- The hinge between piston and connecting rod in a diesel engine.
- Push at each firing: 186 kN, 750 times a minute. The rod swings on the pin all the time.
- Rod: bronze bush, bore 48 mm, 46 long, in the middle of the pin.
- Piston: aluminium bosses with a 48 mm bore, starting about 25 mm to each side of the middle. Grooves for retaining rings begin 55.1 mm to each side; the pin must stay between the rings without being clamped.
- It should be free to turn in both rod and piston, and slide in by hand.
- It moves with the piston, so weight counts.
- Lubrication: oil from the rod and splash, hot.
- Needed: 360 a year.

Bending at the middle sets the section. Half the push, 93 kN, acts 28.5 mm from the centre of its boss, which gives 93,000 × 28.5 / 9,920 = 267 MPa in a tube 48 mm outside and 26 inside. The bore removes 29 % of the weight of a solid pin but only 9 % of its bending strength.

31CrMoV9 has a tough core for that load. Nitriding gives it the hard skin it needs to run in bronze and aluminium, with little distortion. The pin is turned from tube, nitrided and then ground.

It is ground 0.04 mm under the 48 mm bores, so it floats in rod and piston and wears evenly all round. At 110 mm long it has at least 0.1 mm to the ring at each end when centred. Small chamfers on the outer edges help it into the bores.

The model, in FreeCAD:

```python
"""Piston pin."""

import FreeCAD as App
import Part
from FreeCAD import Vector

X = Vector(1, 0, 0)


def turned(points):
    """Revolves a list of (length along the axis, radius) about the X axis."""
    corners = [Vector(u, v, 0) for u, v in points]
    profile = Part.Face(Part.makePolygon(corners + corners[:1]))
    return profile.revolve(Vector(0, 0, 0), X, 360)


PISTON_PIN_D = 48

r = PISTON_PIN_D / 2 - 0.02
pin = turned([(-55, 13), (-55, r - 1), (-54, r), (54, r), (55, r - 1), (55, 13)])

result = pin
Part.show(result)
```
